This shaft carries a servo motor's rotor and drives a gearbox pinion: 11 N m peak, 3,000 rpm, 400 a year. Stations are in mm from its front end.

- 0: the pinion's shank enters, 13 mm across, taper 1:10, 17 long. An M6 screw pulls it in with 9 kN and reaches 32.
- 13 to 20: a rubber lip seal runs on 20 mm.
- 23 to 37: bearing 6204, bore 20, fixed both ways; circlip in front.
- 54 to 118: rotor core between two 4 mm end plates, bore 25, put on from the rear, key 8 x 7 x 50 centred at 86.
- 136 to 147: bearing 6202, bore 15, circlip behind.
- 158 to 182: resolver, bore 12, key 3 x 3 x 10 centred at 168, in line with the core's key. An M10 x 1 nut, 5 high, holds it.

The front end runs in gear grease.

Every piece must slide on from its own end, so diameters rise from both ends to a 32 mm collar at 50 to 54, which stops the core. From the front they are 20 and 26 mm; from the rear 10, 12, 15, 19.5 and 25 mm.

I turn it from 42CrMo4 and grind the seats between centres. A flat rear end would give the grinder's centre no seat, so it has a centre hole of 60 degrees, DIN 332 A, 2 x 4.25 mm, 3.7 deep. In front, a taper plug with its own centre sits in the socket. The seal track is induction-hardened, because a lip wears soft steel. Undercuts at the shoulders let the wheel run out.

The front socket has the same 1:10 taper and is 19 mm deep, so the 17 mm shank wedges before it bottoms. Behind it the M6 thread runs to 34, which holds 13 mm of screw. Drawn in with 9 kN, the shank presses with 9,000 / (649 x 0.17) = 82 N/mm². Round the socket's 17.6 mm mouth that makes about 280 N/mm², safe in 42CrMo4. Both keyways are milled in one clamping, so the resolver's angle follows the magnets.

The model, in FreeCAD:

```python
"""Rotor shaft, along Z from its front end at z = 0.

Each ..._AT counts from the motor's flange face, 15 mm behind that end; on_shaft() turns it into z.
"""

import math
import FreeCAD as App
import Part
from FreeCAD import Vector

LIGHT_PRESS = 0.02  # a keyway is this much narrower than its key
SEAT = 0.01  # ball bearing seats: k5 on a shaft, H7 in a bore
LEAD = 0.5  # lead-in chamfer
RELIEF_W, RELIEF_DEEP = 1.1, 0.3  # undercut at a shoulder
PITCH = {3: 0.5, 4: 0.7, 5: 0.8, 6: 1, 8: 1.25}  # ISO 261 coarse
CORE = {3: 2.5, 4: 3.3, 5: 4.2, 6: 5, 8: 6.8}  # tap drills
STACK_AT, SHEETS, SHEET_T = 43, 112, 0.5
STACK_L = SHEETS * SHEET_T
END_PLATE_T = 4
ROTOR_KEY = (8, 7, 50, 4)  # DIN 6885: width, height, length, depth in the shaft
SHAFT_AT, SHAFT_END_AT = -15, 174
FRONT_SHOULDER_D, COLLAR_D, COLLAR_L, CORE_SEAT_D, REAR_SHOULDER_D = 26, 32, 4, 25, 19.5
FRONT_BEARING, FRONT_BEARING_AT = (20, 47, 14, 28.6), 8  # 6204: bore, outside, width, inner ring's land
REAR_BEARING, REAR_BEARING_AT = (15, 35, 11, 21.4), 121  # 6202
FRONT_CLIP = (19, 1.3, 1.2, 4, 2.6, 2, 3.6)  # DIN 471 20: groove, its width, thickness, lug, back, hole, gap
REAR_CLIP = (14.3, 1.1, 1, 3.6, 2.2, 1.7, 2.8)  # DIN 471 15
RESOLVER_AT = 143
RESOLVER_L = 24
RESOLVER_BORE = 12
RESOLVER_NUT = (10, 1, 16, 5)  # thread, pitch, across flats, height
RESOLVER_KEY = (3, 3, 10, 1.8)  # DIN 6885, in line with the core's key: it clocks the resolver to the magnets
SUN_SIZE = 6
TAPER_D = 13
TAPER_SLOPE = 0.1
SOCKET_L = 19
SHAFT_THREAD_L = 15
CENTRE_HOLE = (2, 4.25, 3.7)  # DIN 332 A, 60 degrees: pilot, mouth, depth; the rear seat for grinding between centres


def resolved(profile):
    """A profile with its corners worked out: the points of each corner, one if sharp, two if chamfered, three on the arc if rounded."""
    points, out = [Vector(p[0] / 2, 0, p[1]) for p in profile], []
    for k, (p, here) in enumerate(zip(profile, points)):
        if len(p) == 2:
            out.append([here])
            continue
        back, on = (points[k - 1] - here).normalize(), (points[(k + 1) % len(points)] - here).normalize()
        if p[2] < 0:
            out.append([here - back * p[2], here - on * p[2]])
            continue
        half = back.getAngle(on) / 2
        run = p[2] / math.tan(half)
        middle = here + (back + on).normalize() * (p[2] / math.sin(half) - p[2])
        out.append([here + back * run, middle, here + on * run])
    return out


def section(profile):
    """The closed half section of a turned piece."""
    corners, edges = resolved(profile), []
    for corner, following in zip(corners, corners[1:] + corners[:1]):
        if len(corner) == 3:
            edges.append(Part.Arc(*corner).toShape())
        elif len(corner) == 2:
            edges.append(Part.makeLine(*corner))
        if corner[-1].distanceToPoint(following[0]) > 1e-6:
            edges.append(Part.makeLine(corner[-1], following[0]))
    return Part.Face(Part.Wire(edges))


def groove(outer, inner, start, width):
    """The ring taken out by a turned groove."""
    at = Vector(0, 0, start)
    return Part.makeCylinder(outer / 2, width, at).cut(Part.makeCylinder(inner / 2, width, at))


def tapped_hole(size, depth):
    """A blind thread along z; its core hole goes two pitches deeper."""
    thread = Part.makeCylinder(size / 2, depth)
    core = Part.makeCylinder(CORE[size] / 2, depth + 2 * PITCH[size])
    return thread.fuse(core).removeSplitter()


def keyway(key):
    """A closed keyway along z, sunk into -y from the origin and run out 1 mm above it."""
    r = (key[0] - LIGHT_PRESS) / 2
    h = key[2] / 2 - r
    a, b, c, d = Vector(r, 1, -h), Vector(r, 1, h), Vector(-r, 1, h), Vector(-r, 1, -h)
    slot = Part.Wire([
        Part.makeLine(a, b),
        Part.Arc(b, Vector(0, 1, h + r), c).toShape(),
        Part.makeLine(c, d),
        Part.Arc(d, Vector(0, 1, -h - r), a).toShape()])
    return Part.Face(slot).extrude(Vector(0, -key[3] - 1, 0))


WAVE_AT = REAR_BEARING_AT + REAR_BEARING[2]


def on_shaft(station):
    return station - SHAFT_AT


SEAT_FROM, SEAT_TO = STACK_AT - END_PLATE_T, STACK_AT + STACK_L + END_PLATE_T + 1
RESOLVER_END = RESOLVER_AT + RESOLVER_L
SHAFT_FRONT = [(FRONT_BEARING[0] - 2.4, 0), (FRONT_BEARING[0] + SEAT, 3), (FRONT_BEARING[0] + SEAT, on_shaft(FRONT_BEARING_AT + FRONT_BEARING[2])),
               (FRONT_SHOULDER_D, on_shaft(FRONT_BEARING_AT + FRONT_BEARING[2]), -0.3), (FRONT_SHOULDER_D, on_shaft(SEAT_FROM - COLLAR_L), 1.2),
               (COLLAR_D, on_shaft(SEAT_FROM - COLLAR_L), -LEAD)]
SHAFT_REAR = [(COLLAR_D, on_shaft(SEAT_FROM), -0.3), (CORE_SEAT_D, on_shaft(SEAT_FROM)), (CORE_SEAT_D, on_shaft(SEAT_TO), -LEAD), (REAR_SHOULDER_D, on_shaft(SEAT_TO), 1.2),
              (REAR_SHOULDER_D, on_shaft(REAR_BEARING_AT), -0.3), (REAR_BEARING[0] + SEAT, on_shaft(REAR_BEARING_AT)), (REAR_BEARING[0] + SEAT, on_shaft(RESOLVER_AT), -LEAD),
              (RESOLVER_BORE - 2 * SEAT, on_shaft(RESOLVER_AT)), (RESOLVER_BORE - 2 * SEAT, on_shaft(RESOLVER_END - 2), -LEAD),
              (RESOLVER_NUT[0], on_shaft(RESOLVER_END - 2)), (RESOLVER_NUT[0], on_shaft(SHAFT_END_AT), -0.8)]
CENTRE_CONE_L = (CENTRE_HOLE[1] - CENTRE_HOLE[0]) / 2 / math.tan(math.radians(30))
SHAFT_CENTRE = [(CENTRE_HOLE[1], on_shaft(SHAFT_END_AT)), (CENTRE_HOLE[0], on_shaft(SHAFT_END_AT) - CENTRE_CONE_L),
                (CENTRE_HOLE[0], on_shaft(SHAFT_END_AT) - CENTRE_HOLE[2]), (0, on_shaft(SHAFT_END_AT) - CENTRE_HOLE[2])]
SHAFT_SOCKET = [(TAPER_D - TAPER_SLOPE * SOCKET_L, SOCKET_L), (TAPER_D, 0)]
SHAFT_GROOVES = [  # (floor diameter, from z, width)
    (FRONT_CLIP[0], on_shaft(FRONT_BEARING_AT) - FRONT_CLIP[1], FRONT_CLIP[1]),
    (FRONT_BEARING[0] - 2 * RELIEF_DEEP, on_shaft(FRONT_BEARING_AT + FRONT_BEARING[2]) - RELIEF_W, RELIEF_W),
    (CORE_SEAT_D - 2 * RELIEF_DEEP, on_shaft(SEAT_FROM), RELIEF_W),
    (REAR_BEARING[0] - 2 * RELIEF_DEEP, on_shaft(REAR_BEARING_AT), RELIEF_W),
    (REAR_CLIP[0], on_shaft(WAVE_AT), REAR_CLIP[1]),
    (RESOLVER_BORE - 2 * RELIEF_DEEP, on_shaft(RESOLVER_AT), RELIEF_W),
    (RESOLVER_NUT[0] - 1.6 * RESOLVER_NUT[1], on_shaft(RESOLVER_END - 2), 2)]
ROTOR_KEY_Z, RESOLVER_KEY_Z = on_shaft(STACK_AT + STACK_L / 2), on_shaft(RESOLVER_AT + RESOLVER_KEY[2])

profile = section([*SHAFT_FRONT, *SHAFT_REAR, *SHAFT_CENTRE, (0, SOCKET_L), *SHAFT_SOCKET])
shaft = profile.revolve(Vector(0, 0, 0), Vector(0, 0, 1), 360)
for floor, start, width in SHAFT_GROOVES:
    shaft = shaft.cut(groove(COLLAR_D, floor, start, width))
shaft = shaft.cut(tapped_hole(SUN_SIZE, SHAFT_THREAD_L).translated(Vector(0, 0, SOCKET_L)))
shaft = shaft.cut(keyway(ROTOR_KEY).translated(Vector(0, CORE_SEAT_D / 2, ROTOR_KEY_Z)))
shaft = shaft.cut(keyway(RESOLVER_KEY).translated(Vector(0, RESOLVER_BORE / 2, RESOLVER_KEY_Z)))

result = shaft.removeSplitter()
Part.show(result)
```
